Each pole of a 2000 A breaker has a moulded contact carrier between two 3 mm steel cheeks, 67 over their outer faces. The same pin is wanted at two places through it, in bores of 8 to 8.1.

- Place one: seven copper fingers, 7 wide at 8.5 pitch, rock on it a few degrees at each operation. A 1.2 mm steel web stands on each side of each finger. In a short circuit every finger pushes with 2 kN for some milliseconds.
- Place two: a link, 8 wide, pushes on its middle with the sum of that, 14 kN, and the carrier backs the pin close beside the link.
- The chamber's walls stand 40 from the pole's middle on either side.
- Hot arc gas, no regreasing, 10,000 operations.
- It must be removable. 150,000 a year.

At the fingers the webs make the load mild: 2 kN over 8.5 between webs bends the pin with about 2 N m, 43 MPa. The link is worse. Its slot in the carrier is some 9 mm wide, and the moulding can't bear 7 kN a side on the slot's edges: at 150 MPa that takes some 6 mm of the pin. So each side's support acts about 7.5 from the middle, and each half of the link's push at 2. That gives about 38 N m, and on an 8 mm pin that is nearly 800 MPa, besides 140 MPa of shear. With rocking copper on top, the pin has to be hard as well as strong.

I choose 420 stainless, hardened and tempered to about 50 HRC, where it yields only at some 1,300 MPa; tempered soft it would bend. It needs no plating, which would wear off under the fingers and suffer from the gas.

The pin is headed from wire, since a head of 12 x 2 would waste most of a turned bar, and then ground to 7.94. From head to clip groove it measures 67.2, so the 67 stack keeps 0.2 of play. A 6 mm groove takes an E-clip. Head and tail end within 36 of the middle, clear of the walls.

The part in CadQuery (millimetres):

```python
"""Carrier pin."""

import cadquery as cq

PLATE = 3
PLAY = 0.2
RUN = 0.06
CARRIER_X = 30.5
PIN_D = 8

grip = 2 * (CARRIER_X + PLATE) + PLAY
edge = 0.4

# a journal that ends at an E-clip
groove = 6
width = 0.7 + 0.05
land = 1.5

result = (
    cq.Workplane("XY", origin=(0, 0, -2))
    .circle(12 / 2)
    .extrude(2)
    .faces(">Z")
    .workplane()
    .circle((PIN_D - RUN) / 2)
    .extrude(grip)
    .faces(">Z")
    .workplane()
    .circle(groove / 2)
    .extrude(width)
    .faces(">Z")
    .workplane()
    .circle((PIN_D - RUN) / 2)
    .extrude(land)
    .faces("<Z or >Z")
    .edges()
    .chamfer(edge)
)
```
